- Shaft of a hybrid stepper motor. Positions run back from the mounting face.
- Output end: 6.35 mm across, plain, standing out 20.6 mm. A belt pulls 75 N across the tip; torque 0.80 N·m.
- Two ball bearings, 8 mm bore, at 1.5 to 8.5 and 56 to 63; a 0.2 mm shim lies behind the first. 30 N of axial preload.
- Two steel rotor cores, 10 mm bore, at 14.5 to 28.5 and 31.5 to 45.5, pressed on from the back. Between them is an axially magnetised ring, 10.5 mm bore, whose flux must go through the cores.
- The rotor is ground true to the journals after assembly.
- Code wheel hub, 6 mm bore, from 74.5 to 83, stopped axially; an M3 set screw bears on the shaft at 80.5.
- A circuit board crosses at 85.

An ordinary steel shaft would short the ring magnet's flux from core to core, so I use nearly non-magnetic 303 stainless, turned from cold-drawn bar.

Everything but the front bearing and its shim goes on from the back, and the diameters fall that way: an 11.5 mm collar that stops the cores, a 10.04 mm knurl that grips them, a 9.8 mm neck, an 8.005 mm journal, a 7.8 mm shank and a 5.98 mm stub. The shank's end is the code wheel's shoulder. A flat 2.6 mm from the axis takes the set screw, so its burr can't jam the hub.

The weakest loaded section is the 6.35 mm end where it meets the journal: 75 N × 21.2 mm / 25.1 mm³ = 63 MPa in bending, before the step's stress concentration. Centres stay in both ends for grinding journals and rotor on one axis, and undercuts 0.15 mm deep let the parts seat against their shoulders.

The model, in build123d:

```python
"""Shaft."""

import math
from build123d import *

LEAD_IN = 0.3  # chamfer on bores, spigots and shaft ends
BELL_L = 12.5
SHEET, STATOR_SHEETS = 0.5, 70
STACK_L = SHEET * STATOR_SHEETS  # held to half a sheet either way: the die gauges the strip, and stacks by height rather than by count
CORE_SHEETS, CORE_BORE = 28, 10
MAGNET_T = 3
CORE_L = SHEET * CORE_SHEETS  # stacked by height like the stator, to half a sheet either way
CORE_Z = BELL_L + (STACK_L - 2 * CORE_L - MAGNET_T) / 2
MAGNET_Z = CORE_Z + CORE_L
CORE_END_Z = MAGNET_Z + MAGNET_T + CORE_L
BEARING_BORE = 8
BEARING_W = 7
FRONT_BEARING_Z, REAR_BEARING_Z = 1.5, 56
ROTOR_SHIM_T = 0.2
SHAFT_D, SHAFT_OUT = 6.35, 20.6  # NEMA 23 shaft end
CENTRE_D, CENTRE_CONE_D, CENTRE_DEPTH = 1.6, 3.3, 3.5
JOURNAL_D, JOURNAL_Z = BEARING_BORE + 0.005, 0.6  # k5
COLLAR_D, KNURL_D, NECK_D = 11.5, CORE_BORE + 0.04, 9.8  # the knurl rises 0.1 a side above its turned size
COLLAR_Z = FRONT_BEARING_Z + BEARING_W + ROTOR_SHIM_T
UNDERCUT_W, UNDERCUT_DEPTH = 0.9, 0.15  # at the shoulders
JOURNAL_END_Z, SHANK_D = 63.5, 7.8  # the rear bearing passes over the shank, whose end is the code wheel's shoulder
STUB_D, SHAFT_END_Z, STUB_FLAT, STUB_FLAT_L = 5.98, 83, 2.6, 4.6  # carries the code wheel; axis to the flat for its set screw
HOUSING_Z = BELL_L + STACK_L
NECK_L = 19.5
BASE_Z = HOUSING_Z + NECK_L
SENSOR_SEAT_H = 4.5
SENSOR_Z = BASE_Z + SENSOR_SEAT_H
SENSOR_SLOT_Z = 3.5
SENSOR_SLOT_W = 1.8
DISC_T = 0.18
HUB_Z = SENSOR_Z + SENSOR_SLOT_Z + (SENSOR_SLOT_W + DISC_T) / 2
HUB_SPIGOT_L = 1.5
STUB_Z = HUB_Z - HUB_SPIGOT_L  # on this shoulder the disc stands in the middle of the slot


def slope(height, angle):
    return height * math.tan(math.radians(angle))


def outline(points):
    """A face through corners (x, y) or (x, y, radius), given anticlockwise."""
    with BuildSketch() as face:
        Polygon(*[p[:2] for p in points], align=None)
        for radius in sorted({p[2] for p in points if len(p) > 2}):
            spots = [p[:2] for p in points if p[2:] == (radius,)]
            fillet([v for v in face.vertices() if any(math.dist(s, (v.X, v.Y)) < 1e-4 for s in spots)], radius)
    return face.sketch


def revolved(points):
    """A ring or shaft from its half section, as corners (diameter, z) or (diameter, z, radius)."""
    with BuildPart() as body:
        with BuildSketch(Plane.XZ):
            add(outline([(d / 2, *rest) for d, *rest in points]))
        revolve(axis=Axis.Z)
    return body.part


def ring(bore, outside, width):
    with BuildPart() as part:
        with BuildSketch():
            Circle(outside / 2)
            Circle(bore / 2, mode=Mode.SUBTRACT)
        extrude(amount=width)
    return part.part


c, front, back = LEAD_IN, -SHAFT_OUT, SHAFT_END_Z
sink = slope((CENTRE_CONE_D - CENTRE_D) / 2, 60)
centre = [(CENTRE_CONE_D, 0), (CENTRE_D, sink), (CENTRE_D, CENTRE_DEPTH), (0, CENTRE_DEPTH + slope(CENTRE_D / 2, 31))]
with BuildPart() as shaft:
    add(revolved([
        *[(d, front + z) for d, z in reversed(centre)],
        (SHAFT_D - 2 * c, front), (SHAFT_D, front + c), (SHAFT_D, JOURNAL_Z),
        (JOURNAL_D - 2 * c, JOURNAL_Z), (JOURNAL_D, JOURNAL_Z + c), (JOURNAL_D, COLLAR_Z),
        (COLLAR_D, COLLAR_Z), (COLLAR_D, CORE_Z),
        (KNURL_D, CORE_Z), (KNURL_D, CORE_END_Z), (NECK_D, CORE_END_Z + 2 * c), (NECK_D, REAR_BEARING_Z),
        (JOURNAL_D, REAR_BEARING_Z), (JOURNAL_D, JOURNAL_END_Z - c), (SHANK_D, JOURNAL_END_Z), (SHANK_D, STUB_Z - c / 2), (SHANK_D - c, STUB_Z),
        (STUB_D, STUB_Z), (STUB_D, back - c), (STUB_D - 2 * c, back),
        *[(d, back - z) for d, z in centre]]))
    for d, z in ((JOURNAL_D, COLLAR_Z - UNDERCUT_W), (KNURL_D, CORE_Z), (JOURNAL_D, REAR_BEARING_Z), (STUB_D, STUB_Z)):
        with Locations((0, 0, z)):
            add(ring(d - 2 * UNDERCUT_DEPTH, d + 1, UNDERCUT_W), mode=Mode.SUBTRACT)
    with Locations((STUB_FLAT, 0, back)):
        Box(STUB_D, STUB_D, STUB_FLAT_L, align=(Align.MIN, Align.CENTER, Align.MAX), mode=Mode.SUBTRACT)

result = shaft.part
```
